- Cross-member between the two side plates of an underwater lander. It holds the sides at their distance, serves as a handhold, and cables of 7 mm are taped to it.
- Each frame has 12, so 60 are needed a year.
- The side plates' inner faces are 572 mm apart. Each plate is 19 mm thick and has a 9 mm hole on the cross-member's axis, for an M8 bolt 40 mm long from outside.
- A tag line may pull with 500 N at mid-span.
- It lives in seawater down to 11,000 m, next to stainless bolts, and should weigh little in water.
- Hands grip it, wet or in gloves.

A plain round rod does all of this: it suits a hand, and tape holds a cable on it. It is solid because each end must take a thread, and because a thin closed tube would be crushed at depth.

At 500 N in the middle the bending moment is 500 x 572 / 4 = 71.5 N m. A 25.4 mm rod carries that with 44 MPa; a 20 mm rod would see 91 MPa. I take the thicker one, in pultruded fibreglass (continuous glass fibres in vinyl ester), which doesn't rust and is light in water.

The rod is sawn to 572 mm, so its end faces set the distance between the plates. Each end is drilled and tapped M8 in a jig, 25 mm deep. The bolt reaches 40 - 19 = 21 mm in, so it clamps before it meets the bottom. Round the thread 8.7 mm of material remains.

The part in build123d (millimetres):

```python
"""Rung."""

from build123d import *

THICK = 19
PITCH = {3: 0.5, 4: 0.7, 5: 0.8, 6: 1, 8: 1.25}
FRAME_W = 610
OUTER_X = FRAME_W / 2
INNER_X = OUTER_X - THICK
RUNG_D = 25.4
RUNG_THREAD = 25
SIDES = (-1, 1)
Z = Vector(0, 0, 1)


def at(origin, z=Z, x=None):
    return Location(Plane(origin=origin, z_dir=z, x_dir=x))


def jig_hole(point, along, d, depth, **more):
    """One hole of a drilling jig. With "tap", the thread is drawn at its major diameter down to "tap_depth"."""
    return {"at": list(point), "along": list(along), "d": d, "depth": depth, **more}


def tapped(point, along, size, deep, pitch=None):
    pitch = pitch or PITCH[size]
    return jig_hole(point, along, round(size - pitch + 0.01, 1), deep + 3 * pitch, tap=size, tap_depth=deep, pitch=pitch)


def drilled(holes):
    """What the drills and taps of a jig take away."""
    cuts = []
    for hole in holes:
        r, depth = hole["d"] / 2, hole["depth"]
        point = 0 if hole.get("angle") == 180 else 0.6 * r
        mouth = [(hole["tap"] / 2, 0), (hole["tap"] / 2, hole["tap_depth"]), (r, hole["tap_depth"])] if "tap" in hole else [(r, 0)]
        outline = [(0, -1), (mouth[0][0], -1), *mouth[1:], (r, depth), (0, depth + point)]
        section = Face(Wire.make_polygon([(u, 0, v) for u, v in outline]))
        cuts.append(at(hole["at"], hole["along"]) * Solid.revolve(section, 360, Axis.Z))
    return cuts


RUNG_HOLES = [tapped((0, 0, s * INNER_X), (0, 0, -s), 8, RUNG_THREAD) for s in SIDES]

with BuildPart() as rung:  # solid rod, so that its ends take a thread
    Cylinder(RUNG_D / 2, 2 * INNER_X)
    add(drilled(RUNG_HOLES), mode=Mode.SUBTRACT)

result = rung.part
```
